- One of a pair that ties a crank pin to a fixed pin above it, so that a gear wheel and spindle rise and fall.
- Both pins are 8 mm steel, 83 mm apart.
- The lower pin circles the wheel's own axis at 19.05 mm radius, 75 times a minute; the link swings 13 degrees each way.
- Sideways room between wheel and fork: 6.4 mm.
- Force along the link: 170 N shared, 340 N if one link takes it all, pulling and pushing.
- Splashed by gear oil; nobody can grease it.
- 3,000 a year.

Strength is no issue here. At the eyes (20 - 10) × 6 = 60 mm² is left, so even 340 N gives under 6 MPa. The bearings decide the size.

Each eye takes a wrapped bronze bush with a PTFE lining, 8 x 10 x 6, which needs no grease. One link carrying everything would load it with 340 / (8 × 6) = 7 MPa. The plate is 6 mm thick, the bush's full length, and leaves 0.4 mm of the room as play.

The outline is a plain slot shape, 20 wide with round ends, which leaves 5 mm of steel round each bush. It is laser cut from C45 plate.

The two links share the load only if they are equally long. Both 10 mm seats are therefore reamed in one jig, which sets the 83 mm.

CAD program (build123d, mm):

```python
"""Link."""

from math import radians, tan
from build123d import *

RIGHT = (1, 0, 0)
LINK_L = 83
LINK_T = 6
LINK_BUSH_D = 10


def bosses(diameter, places, way, length, draft=0, mode=Mode.ADD):
    """Round bosses that start at each place and run the given way."""
    standing = (Align.CENTER, Align.CENTER, Align.MIN)
    with Locations(*[Plane(place, z_dir=way) for place in places]):
        if draft:
            Cone(diameter / 2, diameter / 2 - length * tan(radians(draft)), length, align=standing, mode=mode)
        else:
            Cylinder(diameter / 2, length, align=standing, mode=mode)


def holes(diameter, places, way, depth):
    bosses(diameter, places, way, depth, mode=Mode.SUBTRACT)


def obround(plane, centre, length, width, angle=90):
    with BuildSketch(plane) as sketch:
        with Locations(centre):
            SlotOverall(length, width, rotation=angle)
    return sketch.sketch


with BuildPart() as link:
    extrude(obround(Plane.YZ, (0, -LINK_L / 2), LINK_L + 20, 20), LINK_T / 2, both=True)
    holes(LINK_BUSH_D, [(-LINK_T, 0, 0), (-LINK_T, 0, -LINK_L)], RIGHT, 2 * LINK_T)

result = link.part
```
